Please design the two running members of a stackable rail section for a scaffold lift. Guide rollers with 20 mm treads run on their front, outer and rear faces, so those faces must be flat and unbroken in the rollers' path except for small holes. The section is 1,197 mm long, set by the toothed rack between the members, and it butts against the next one.

Cross rungs meet the inner face at 15, 132, 359, 586, 813, 1,000 and 1,182 mm from the top. A roller presses with up to 1.1 kN from the front or rear and 1.6 kN from the side, anywhere along the length. At the bottom end a spigot, 24.5 mm across its flats, reaches 60 mm into the member. A 6 mm spring pin holds it, running front to rear, 42 mm above the end. At the top the next section's spigot must enter freely. Two go into each lift, 200 a year, for outdoor use, and crews carry the sections up by hand.

The spigot and the rollers between them settle the section. A 30 x 30 x 2.5 mm square tube has a 25 mm bore, which leaves 0.5 mm in all around the 24.5 mm spigot, and its 30 mm faces are wider than the roller treads.

The worst bending comes from the 1.6 kN side load midway between rungs 227 mm apart: 1,600 x 227 / 4 = 91 Nm. Over 2,330 mm³ that is 39 MPa, which 6061-T6 carries even where welding has softened it. Steel of the same size would weigh nearly three times as much to carry.

The tube is sawn long. Both ends are milled after the ladder is welded, so that sections meet squarely and keep the rack's pitch across the joint. Only then is the 6 mm hole drilled through front and rear walls, 42 mm from the finished lower end. The tube stays open at both ends for the spigots.

CAD program (CadQuery, mm):

```python
"""Side member."""

import cadquery as cq

RAIL_TUBE = (30, 30, 2.5)
SECTION_L = 1197
SPIGOT_PIN_Z = 42

w, h, wall = RAIL_TUBE

tube = (
    cq.Workplane("XY")
    .rect(w, h)
    .rect(w - 2 * wall, h - 2 * wall)
    .extrude(SECTION_L)
)
pin_hole = cq.Workplane("XZ", origin=(0, h / 2, SPIGOT_PIN_Z)).circle(6 / 2).extrude(h)

result = tube.cut(pin_hole)
```
